Where a robot's cable harness passes through a wall, a split rubber entry holds the nine cables. Two of these pieces close round it, so the cables can neither twist nor slip at the wall.

- Origin at the harness's centre, on the wall's face.
- Rubber neck: 33.5 mm across, 15 mm long from the wall, with a wider lip at its end. Squeeze it by 1.5 mm on the diameter.
- Wall: two M6 threads, 26 mm either side of the centre.
- The pieces must close on the rubber before they are fixed to the wall, and go on without threading the cables through.
- Keep within an 80 mm circle, because a moving arm passes nearby.
- Two pieces a grip, four grips a robot: 800 a year. One part number, please.

Both halves are identical. Each has a plain hole for an M6 screw on one side and an M6 thread on the other, 24 mm from the centre. Turn one half round and the two screw together from opposite sides.

The bore is 32 mm, which squeezes the 33.5 mm neck by the 1.5 asked. Each half stops 0.5 mm short of the middle, so a 1 mm gap is still open when the bore is round and the screws keep pulling on rubber.

The profile is the same all through, so it is laser-cut from 15 mm aluminium plate, the length of the neck, then drilled and tapped in a jig. A tongue carries the hole for the wall screw at 26 mm, with 6.7 mm of metal between it and the bore. The cross screws keep 4.7 mm. Tumbling takes off the edges that could cut rubber.

The model, in CadQuery:

```python
"""Harness clamp."""

import cadquery as cq

SIZE = 6
CLEARANCE = 6.6
STOCK = 3  # the cut of a clearance hole starts this far outside the piece

CLAMP_BORE = 32
CLAMP_T = 15
CLAMP_HALF = 33
CLAMP_GAP = 1
CLAMP_JAW = 16
CLAMP_FOOT_BOLT = (0, 26)
CLAMP_BOLT = 24
CLAMP_SIDE = [(CLAMP_HALF, CLAMP_GAP / 2), (CLAMP_HALF, CLAMP_JAW), (17, CLAMP_JAW), (9, CLAMP_HALF + 1)]
CLAMP_SHAPE = CLAMP_SIDE + [(-u, v) for u, v in CLAMP_SIDE[::-1]]

half = (
    cq.Workplane("XY")
    .polyline(CLAMP_SHAPE)
    .close()
    .extrude(CLAMP_T)
)
half = half.edges("|Z").filter(lambda e: abs(abs(e.Center().x) - 17) < 0.01).fillet(1)
half = half.edges("|Z").edges(">X or <X").edges(">Y").fillet(2)
half = half.edges("|Z").edges(">Y").fillet(8)
half = half.cut(cq.Workplane("XY").circle(CLAMP_BORE / 2).extrude(CLAMP_T))

# Clearance holes
half = half.cut(
    cq.Workplane("XY", origin=(*CLAMP_FOOT_BOLT, CLAMP_T + STOCK))
    .circle(CLEARANCE / 2)
    .extrude(-(CLAMP_T + 2 * STOCK))
)
jaw = cq.Workplane("XZ", origin=(0, CLAMP_JAW + STOCK, CLAMP_T / 2))
half = half.cut(jaw.center(CLAMP_BOLT, 0).circle(CLEARANCE / 2).extrude(CLAMP_JAW + STOCK))

# Tapped hole
half = half.cut(jaw.center(-CLAMP_BOLT, 0).circle(SIZE / 2).extrude(CLAMP_JAW + STOCK))

result = half
```
